A cabinet door has a glass pane behind a window 345 mm high. This rail runs up each side of the window on the inside of the door. It keeps the pane in place sideways and gives a screwed retaining bead its seat.

Distances are outward from the window's edge, and inward from the door sheet's inner face.
- The pane is 5 mm thick and ends 8 mm out.
- Foam tape on both faces of the pane, 3 mm free, must be held at 2.1 mm when the bead is tight.
- A setting block 13 mm wide fits between the pane's edge and the rail.
- Bead screws are 3.5 mm tapping screws, 14.5 mm out and 150 mm above and below mid-height.
- Similar rails above and below leave 365 mm between them.
- The door's latch begins 44 mm out.
- The rail is welded to the door's steel sheet.
- Two per door, three doors per cabinet: 3,000 a year.

The bead's seat has to stand at a fixed height: 2.1 + 5 + 2.1 = 9.2 mm above the door sheet. With that height built into the rail, the fitter tightens the screws until the bead seats, and the tape squeeze comes out at 30 % every time.

A Z section gives the height from one strip of 1 mm DC01. Its foot is welded to the door and reaches 33 mm out, 11 mm short of the latch. Its web stands 21 mm out and backs the setting block. Its top flange comes in to 10 mm, 2 mm clear of the glass, and has two 2.7 mm holes for the tapping screws.

At 363 mm long it fits between the neighbouring rails with 1 mm at each end. The two bends are close together, so the strip is laser cut and joggled on a narrow die, then coated with the door.

CAD program (CadQuery, mm):

```python
"""Short glazing rail; z is measured inward from the outer face of the door's 1.2 mm sheet (SKIN)."""

import cadquery as cq

SKIN = 1.2
THIN = 1
WINDOW_H = 345
GLASS = 5
BED = 2.1
BEAD_Z, BEAD_SCREW = SKIN + GLASS + 2 * BED, 14.5
SHORT_SCREWS = (-150, 150)
RAIL_WEB = 21

length = WINDOW_H + 18
bend = THIN  # inside radius

# y is measured outward from the window's edge.
section = [
    (10, BEAD_Z - THIN),
    (RAIL_WEB, BEAD_Z - THIN),
    (RAIL_WEB, SKIN),
    (33, SKIN),
    (33, SKIN + THIN),
    (RAIL_WEB + THIN, SKIN + THIN),
    (RAIL_WEB + THIN, BEAD_Z),
    (10, BEAD_Z),
]
inside = cq.selectors.NearestToPointSelector(
    (0, RAIL_WEB, BEAD_Z - THIN)
) + cq.selectors.NearestToPointSelector((0, RAIL_WEB + THIN, SKIN + THIN))
outside = cq.selectors.NearestToPointSelector(
    (0, RAIL_WEB + THIN, BEAD_Z)
) + cq.selectors.NearestToPointSelector((0, RAIL_WEB, SKIN))

result = (
    cq.Workplane("YZ")
    .polyline(section)
    .close()
    .extrude(length / 2, both=True)
    .edges(inside)
    .fillet(bend)
    .edges(outside)
    .fillet(bend + THIN)
    .faces(">Z")
    .workplane(origin=(0, 0, 0))
    .pushPoints([(x, BEAD_SCREW) for x in SHORT_SCREWS])
    .hole(2.7)
)
```
